A small control card, 30 mm long and 1.2 thick, stands upright on the main board of a mains power supply, and this part must hold it there and carry twelve signals between the two. Ten signals are at low voltage; the other two ride on a switching node that jumps by 400 V, and need at least 2.5 mm of distance from the rest on both boards. The main board is 1.6 mm thick, leads may reach up to 3 mm below it, everything is soldered, and 200,000 are needed a year.

A catalogue right-angle pin header is the cheapest way to join two boards at 90 degrees, and its soldered pins are also the card's only support. I choose 2 mm pitch: fourteen places take 26 mm between the end pins, so the 28 mm body fits the 30 mm card.

Two of the fourteen pins are left out. Ten pins stand together, then comes a 6 mm step, then the two high-voltage pins. That leaves 5.4 mm between bare pins, which still gives room for solder pads inside the 2.5 mm limit.

The body is 2 x 2 mm in section and lies against the card, 2 mm above the main board. The pins pass through the card 3 mm up and show 0.45 mm behind it for soldering. They turn down 3 mm in front of the card's face, a foot that steadies it, and end 2.5 mm below the main board.

The model, in FreeCAD:

```python
"""Card header. Each pin enters the card as high as it stands out from it."""

import FreeCAD as App
import Part
from FreeCAD import Vector

BOARD_T = 1.6
CARD_T = 1.2
BAR_T = 2
LEAD = BOARD_T + BAR_T + 0.5

d, pins = 0.5, [(3, y) for y in (*range(-13, 6, 2), 11, 13)]
header = Part.makeBox(
    2,
    pins[-1][1] - pins[0][1] + 2,
    pins[-1][0] - pins[0][0] + 2,
    Vector(0, pins[0][1] - 1, pins[0][0] - 1),
)
legs = []
for out, y in pins:
    length = out + CARD_T + 0.8
    legs.append(
        Part.makeCylinder(
            d / 2 + 0.05, length, Vector(out + d / 2 + 0.1 - length, y, out), Vector(1, 0, 0)
        )
    )
    legs.append(Part.makeCylinder(d / 2, out + LEAD, Vector(out, y, -LEAD)))

result = header.multiFuse(legs)
Part.show(result)
```
